- Carries a short 12 mm cross shaft in a robot's wrist, in two ball bearings of 12 x 28 x 8. The shaft has a bevel gear at its inner end and a spur gear at its outer end.
- Datum: the outer face of the housing's wall; depths run inward.
- Housing bore: 40.04, 35 deep.
- The bevel gear's hub ends at 35, with 2 mm of shims between it and the inner bearing.
- The spur gear, 45 across its tips, turns 3 outside the face. It meshes with a neighbour on one side.
- A 4.5 mm grease drilling opens in the face, 24.5 from the axis, on the line of the gears.
- 6.3 N m peak at 2,210 rpm.
- Make 25 a year.

Both bearings and the bevel gear are easier to fit and shim on a bench than inside the wrist, so they go into a sleeve that is inserted whole. It is turned from C45 bar, 40.01 outside, with a bearing seat from each end. A 17 mm land, bored 24, stays between the seats. The bearings sit against it, well apart, which steadies the overhung gears.

A flange on the housing's face sets the depth. The spur gear leaves only 3 mm there, so the flange is 2.5 thick and clears it by 0.5.

Two M4 screws on a 54 circle hold it. Their heads pass the gear's teeth by 1 mm, and they stand across the line of the gears, away from the neighbour. The flange has two grease holes opposite each other, so the cartridge fits either way round.

The part in CadQuery (millimetres):

```python
"""Bearing cartridge. z runs outward along its axis, with the housing's face at z = 63; x is the line of the gears."""

import cadquery as cq

CLEAR = {4: 4.5}
BEARINGS = {"6001": (12, 28, 8)}  # sealed on both sides, with C4 clearance for their tight seats
BEARING_FIT = 0.01
CARTRIDGE_D = 40
CARTRIDGE_Y = (30, 63)
CARTRIDGE_FLANGE, CARTRIDGE_BOLTS, GREASE_WAY = (62, 2.5), 54, 24.5  # flange's diameter and thickness; screws' bolt circle; grease holes' distance from the axis


def cartridge_profile(*outside):
    """From the outside's steps, with a bearing seat in each end."""
    seat, wide, start, end = BEARINGS["6001"][1] - BEARING_FIT, BEARINGS["6001"][2], CARTRIDGE_Y[0], outside[-1][1]
    floor = CARTRIDGE_Y[1] - wide
    return [(outside[0][0] - 1, start), *outside, (seat + 1, end), (seat, end - 0.5), (seat, floor), (seat - 4, floor), (seat - 4, start + wide), (seat, start + wide), (seat, start + 0.5), (seat + 1, start)]


def flanged_profile():
    (flange, thick), (start, end) = CARTRIDGE_FLANGE, CARTRIDGE_Y
    return cartridge_profile((CARTRIDGE_D + BEARING_FIT, start + 0.5), (CARTRIDGE_D + BEARING_FIT, end), (flange, end), (flange, end + thick))


def make_cartridge():
    thick = CARTRIDGE_FLANGE[1]
    return (
        cq.Workplane("XZ")
        .polyline([(d / 2, z) for d, z in flanged_profile()])
        .close()
        .revolve(360, (0, 0), (0, 1))
        .faces(">Z")
        .workplane(origin=(0, 0, 0))
        .pushPoints([(0, CARTRIDGE_BOLTS / 2), (0, -CARTRIDGE_BOLTS / 2), (GREASE_WAY, 0), (-GREASE_WAY, 0)])
        .hole(CLEAR[4], thick)
    )


result = make_cartridge()
```
